This is the top cover of a robot's cabinet, with a robot arm standing on it. All positions are from the arm's axis, x across and y to the rear, in mm. The cabinet is 580 wide and 770 long; at each end a recess cuts in, from x ± 222 at the end to ± 190 at 75 deep, and cassettes are lifted out through it.

The arm's base plate above and a steel pad below are drawn together by four M8 screws at ± 85, ± 85, which pass 459 N m when the arm stops hard. Four frame posts have M5 threads at ± 250, ± 238. A touch screen with a body of 189 × 111 and a rim of 204 × 126 sits at 0, −200. A lamp with a 22 mm stem stands at −178, −208. A 90 × 100 cable plate at 180, −200 has four M4 screws at ± 37, ± 42, and its cable fittings hang through. 100 a year.

The cover lies in the arm's load path, clamped between base plate and pad. A plastic sheet would creep there and let the M8 screws go slack, so I use metal: 4 mm 5052 aluminium. The screws pass through 9 mm holes and clamp it flat. Across 170 mm, 459 N m puts about 1.35 kN on each of two screws, which the sheet only passes on as pressure.

The outline is the cabinet's plan with both recesses cut out, so the cassettes come straight up. One laser cut makes it, with the openings: 190 × 112 mm for the screen, whose rim covers the edge by 7 mm, 22.3 mm for the lamp, and 71 × 68 mm for the cable fittings.

Countersunk M5 screws hold it to the posts and leave the top easy to wipe. Four M4 clinch nuts sit underneath for the cable plate, since loose nuts would be awkward to hold there once the deck is on.

The model, in CadQuery:

```python
"""Deck."""

import cadquery as cq

WIDTH = 580
SIDE = WIDTH / 2
CHEEK_Y, CHEEK_X, RECESS_Y, RECESS_X, SEAM_Y = 385, 222, 310, 190, 258
DECK_T = 4
SCREEN_Y = -200
SCREEN_W = 204
SCREEN_L = 126
LAMP_AT = (-178, -208)
CABLE_PLATE_AT = (180, -200)
ARM_PLATE_BOLT = 85
TUBE = 40
POST_X = 250
POST_Y = SEAM_Y - TUBE / 2
CLEAR = {2.5: 2.9, 3: 3.4, 4: 4.5, 5: 5.5, 6: 6.6, 8: 9, 10: 11}
CLINCH = {4: (5.4, 7.9, 2), 5: (6.4, 8.7, 2), 6: (8.7, 11, 4)}


def corners(x, y):
    return [(a * x, b * y) for a in (-1, 1) for b in (-1, 1)]


def window(u0, u1, v0, v1, r):
    return (
        cq.Workplane("XY")
        .center((u0 + u1) / 2, (v0 + v1) / 2)
        .rect(u1 - u0, v1 - v0)
        .extrude(DECK_T)
        .edges("|Z")
        .fillet(r)
    )


CABLE_PLATE_BOLTS = corners(37, 42)
DECK_NUTS = [(CABLE_PLATE_AT[0] + x, CABLE_PLATE_AT[1] + y) for x, y in CABLE_PLATE_BOLTS]

half = [(-SIDE, -CHEEK_Y), (-CHEEK_X, -CHEEK_Y), (-RECESS_X, -RECESS_Y), (RECESS_X, -RECESS_Y), (CHEEK_X, -CHEEK_Y), (SIDE, -CHEEK_Y)]
screen = window(7 - SCREEN_W / 2, SCREEN_W / 2 - 7, SCREEN_Y + 7 - SCREEN_L / 2, SCREEN_Y + SCREEN_L / 2 - 7, 3)
cables = window(CABLE_PLATE_AT[0] - 31, CABLE_PLATE_AT[0] + 40, CABLE_PLATE_AT[1] - 33, CABLE_PLATE_AT[1] + 35, 6)

deck = cq.Workplane("XY").polyline(half + [(-x, -y) for x, y in half]).close().extrude(DECK_T)
for corner_x, r in ((SIDE, 2), (CHEEK_X, 4), (RECESS_X, 3)):
    deck = deck.edges("|Z").filter(lambda e: abs(abs(e.Center().x) - corner_x) < 0.01).fillet(r)

result = (
    deck.cut(screen)
    .cut(cables)
    .faces(">Z")
    .workplane(origin=(0, 0, DECK_T))
    # Countersinks for ISO 10642
    .pushPoints(corners(POST_X, POST_Y))
    .cskHole(CLEAR[5], 2.24 * 5, 90)
    # Holes for self-clinching nuts
    .pushPoints(DECK_NUTS)
    .hole(CLINCH[4][0])
    .pushPoints(corners(ARM_PLATE_BOLT, ARM_PLATE_BOLT))
    .hole(CLEAR[8])
    .pushPoints([LAMP_AT])
    .hole(22.3)
)
```
